Needed: the lower end of a spring can that balances a robot's arm. Two nested springs press down on it with up to 12.6 kN, and a chromed 45 mm bar slides through it by 349 mm. 200 a year.

Heights in mm above the can's open end face:
- Can end: a steel ring, 204 outside, 174 bore.
- The larger spring, 170 outside, must stand 4 above the face; the smaller one stands on the 4 mm flange of a plastic guide.
- This guide has a 71.95 bore, is pressed on in the middle and must stay put.
- The bar runs in a bronze bush, 53.05 × 40, with a 45 × 53 × 4 wiper at the outside.
- The bush is greased from outside, with the can in place.
- Fitters open the can to change springs. With the balancer off the robot, these still push on the closed cap with 4.4 kN, and are slack only when it has come down 185 mm.
- Splashes and dust.

Spring seat, bar guide and lid all share one axis, so they are one turned piece of C45, painted outside.

The plate is 204 × 16. A spigot of 173.92, 4 high, centres it in the can, and its top is the springs' seat. Twelve M8 on a 188 circle hold it, with about 1 kN each from the springs. They are too short to let the springs out: before the can is opened, four M8 × 250 studs with nuts must take the place of every third screw. The eye screwed onto the bar's outer end and its jam nut must also come off first: the eye would stop the cap after 139.5 mm, and the nuts would go loose with 1.1 kN still in the springs. Once the other eight screws are out, the studs carry 1.1 kN each, and the nuts let the cap down evenly until the springs are slack. The plate's thickness comes from the grease way: an M8 nipple is tapped into the rim, and a long drilling runs through the plate's middle to the bar.

In the centre a hub of 72 rises 33 above the seat. The spring guide is pressed onto it, and the bush sits inside with 9.5 mm of steel round it. A smooth hub wouldn't hold the guide: the press is 0.025 on the radius, but the guide is acetal, whose radius grows by 0.11 when warm and damp, which would leave it 0.085 loose. So the hub has a band of straight knurl, 12 long, whose crests stand 0.3 above the 72 diameter's surface: warm and damp, they still reach 0.215 into the guide. The band begins 6 above the seat, and the plain 15 over it lead the guide on straight. Between bush and wiper the bore is 48 for 9 mm. That ring fills with grease and wets the bar on every stroke, and its edge is the stop for the bush.

The part in CadQuery (millimetres):

```python
"""Can cap. Z points up into the can; the can's open end face is at Z = -756, as Z = 0 is the robot's elbow axis."""

import math
import cadquery as cq

LEAD_IN = 1
SLIP = 0.04                      # off the diameter of a spigot or shank that slides in
HEADROOM = 12                    # a milled face is cleared so far above itself
TAP_DRILL = {8: 6.8}
CLEARANCE = {8: 9}


def polar(radius, angle):
    return (radius * math.cos(math.radians(angle)), radius * math.sin(math.radians(angle)))


CAN_D, CAN_WALL, CAN_RING_D = 188, 7, 204
CAN_BORE = CAN_D - 2 * CAN_WALL                               # cylinder tube, honed H8 as sold
RING_LOW = -756
CAP_LOW = -772
SPRING_FLOOR = RING_LOW + 4
DRAWBAR_D = 45
BUSH_D = 53
BUSH_LENGTH = 40
WIPER, BUSH_LOW = (DRAWBAR_D, BUSH_D, 4), CAP_LOW + 13        # a ring of grease lies between the two
GUIDE_BORE = 72
GUIDE_KNURL, KNURL_RIDGES = 0.3, 188                          # its crests stand so far up into the acetal guide, whose radius grows by 0.11 when warm and damp; pitch 1.2, 90 degrees
KNURL_LOW, KNURL_LENGTH = SPRING_FLOOR + 6, 12

ring_r, spigot_r, hub_r = CAN_RING_D / 2, CAN_BORE / 2 - SLIP, GUIDE_BORE / 2
wiper_r, grease_r, bush_r = WIPER[1] / 2, 48 / 2, BUSH_D / 2
wiper_top, hub_top = CAP_LOW + WIPER[2], BUSH_LOW + BUSH_LENGTH

outside = [
    (ring_r - LEAD_IN, CAP_LOW),
    (ring_r, CAP_LOW + LEAD_IN),
    (ring_r, RING_LOW - LEAD_IN),
    (ring_r - LEAD_IN, RING_LOW),
    (spigot_r, RING_LOW),
    (spigot_r, SPRING_FLOOR - LEAD_IN),
    (spigot_r - LEAD_IN, SPRING_FLOOR),
    (hub_r, SPRING_FLOOR),
    (hub_r, hub_top - LEAD_IN),
    (hub_r - LEAD_IN, hub_top),
]
inside = [
    (wiper_r + LEAD_IN, CAP_LOW),
    (wiper_r, CAP_LOW + LEAD_IN),
    (wiper_r, wiper_top),
    (grease_r + LEAD_IN, wiper_top),
    (grease_r, wiper_top + LEAD_IN),
    (grease_r, BUSH_LOW - LEAD_IN),
    (grease_r + LEAD_IN, BUSH_LOW),
    (bush_r, BUSH_LOW),
    (bush_r, hub_top - LEAD_IN),
    (bush_r + LEAD_IN, hub_top),
]
cap = cq.Workplane("XZ").polyline(outside + inside[::-1]).close().revolve(360, (0, 0, 0), (0, 1, 0))

# the knurl's ridges; its valleys, rolled into the hub, are left off
knurl = (
    cq.Workplane("XY", origin=(0, 0, KNURL_LOW))
    .circle(hub_r - 2)
    .polyline([polar(hub_r + (GUIDE_KNURL if k % 2 else -GUIDE_KNURL), 180 * k / KNURL_RIDGES) for k in range(2 * KNURL_RIDGES)])
    .close()
    .extrude(KNURL_LENGTH)
)

screw_holes = (
    cq.Workplane("XY", origin=(0, 0, CAP_LOW - HEADROOM))
    .polarArray(CAN_D / 2, 15, 360, 12)
    .circle(CLEARANCE[8] / 2)
    .extrude(HEADROOM + RING_LOW - CAP_LOW + 1)
)

# A grease way through the wall, for a flush nipple M8.
grease_way = (
    cq.Workplane("YZ", origin=(-ring_r - HEADROOM, 0, CAP_LOW + 8.5))
    .circle(8 / 2)
    .extrude(HEADROOM + 9)
    .faces(">X")
    .workplane()
    .circle(TAP_DRILL[8] / 2)
    .extrude(78 + 1 - 9)
)

result = cap.union(knurl).cut(screw_holes).cut(grease_way)
```
